An underwater electronics hull has round service ports in its polycarbonate lid, and I need the closure for them. Make it something that can't be undone by hand.

The datum is the port's flat seat, 50 mm across. Behind it the wall is 8 mm thick with an M20 x 1.5 thread right through. Inside the hull, only the space within 14 mm of the centre of the port's inner mouth is free. The seal is a flat rubber gasket, 40 mm outside, 21 mm inside and 1.5 mm thick, which should be squeezed to about 1.25 mm.

Outside pressure reaches 0.49 MPa in fresh water. Quantity is four a year.

Water pressure helps here: over the gasket's 40 mm circle it pushes the plug shut with 0.49 × 1,257 = 616 N. The thread only has to squeeze the gasket at the surface.

I turn the plug from acetal bar. It does not corrode, and it is kinder to a thread in polycarbonate than metal would be.

The head is 48 mm across, so it covers the gasket and stays inside the 50 mm seat. It is 6 mm thick with a rounded rim. The M20 x 1.5 stem ends 12 mm below the head's underside. With the gasket squeezed, about 6 mm of thread engages, roughly four turns, and the tip stands 2.75 mm out inside the hull. A relief under the head lets it come down square without the thread running out against the seat.

Two blind 3.5 mm holes, 30 mm apart, take a pin spanner. They are 3 mm deep and leave 3 mm of head below them.

The part in build123d (millimetres):

```python
"""Lid plug. Closes a port of the lid, and is turned by a pin spanner.

z points out of the hull. The head's underside is z = 2, so the port's seat lies at z = 0.75 once the gasket is squeezed to 1.25.
"""

import math
from build123d import *

PLUG_D = 48
PLUG_THREAD = 20
Z = Vector(0, 0, 1)
SIDES = (-1, 1)


def outline(points):
    """A face through (x, y) or (x, y, corner); a positive corner is a radius, a negative one a chamfer."""
    ends = []
    for k, (x, y, *corner) in enumerate(points):
        here = Vector(x, y)
        back, on = ((Vector(*points[i % len(points)][:2]) - here).normalized() for i in (k - 1, k + 1))
        size, half = corner[0] if corner else 0, math.radians(back.get_angle(on)) / 2
        cut = size / math.tan(half) if size > 0 else -size
        crown = here + (back + on).normalized() * (size / math.sin(half) - size) if size > 0 else None
        ends.append((here + back * cut, crown, here + on * cut))
    edges = []
    for (start, crown, end), following in zip(ends, ends[1:] + ends[:1]):
        if (end - start).length > 1e-6:
            edges.append(Edge.make_three_point_arc(start, crown, end) if crown else Edge.make_line(start, end))
        if (following[0] - end).length > 1e-6:
            edges.append(Edge.make_line(end, following[0]))
    face = Face(Wire(edges))
    return face if face.normal_at().Z > 0 else -face


def section(points):
    """Half the section of a round piece, as (radius, z), ready to revolve about z."""
    return Plane.XZ * outline(points)


class Bore(BasePartObject):
    """A round hole along -z that starts a little above its mouth."""

    def __init__(self, d, depth, above=1, mode=Mode.SUBTRACT):
        super().__init__(part=Solid.make_cylinder(d / 2, depth + above, Plane((0, 0, above), z_dir=-Z)), mode=mode)


with BuildPart() as part:
    revolve(section([(0, -10), (PLUG_THREAD / 2, -10, -1), (PLUG_THREAD / 2, -1), (PLUG_THREAD / 2 - 1.1, -1), (PLUG_THREAD / 2 - 1.1, 2), (PLUG_D / 2, 2, -0.5), (PLUG_D / 2, 8, 1.5), (0, 8)]), Axis.Z)
    with Locations(*[(s * 15, 0, 8) for s in SIDES]):
        Bore(3.5, 3)

result = part.part
```
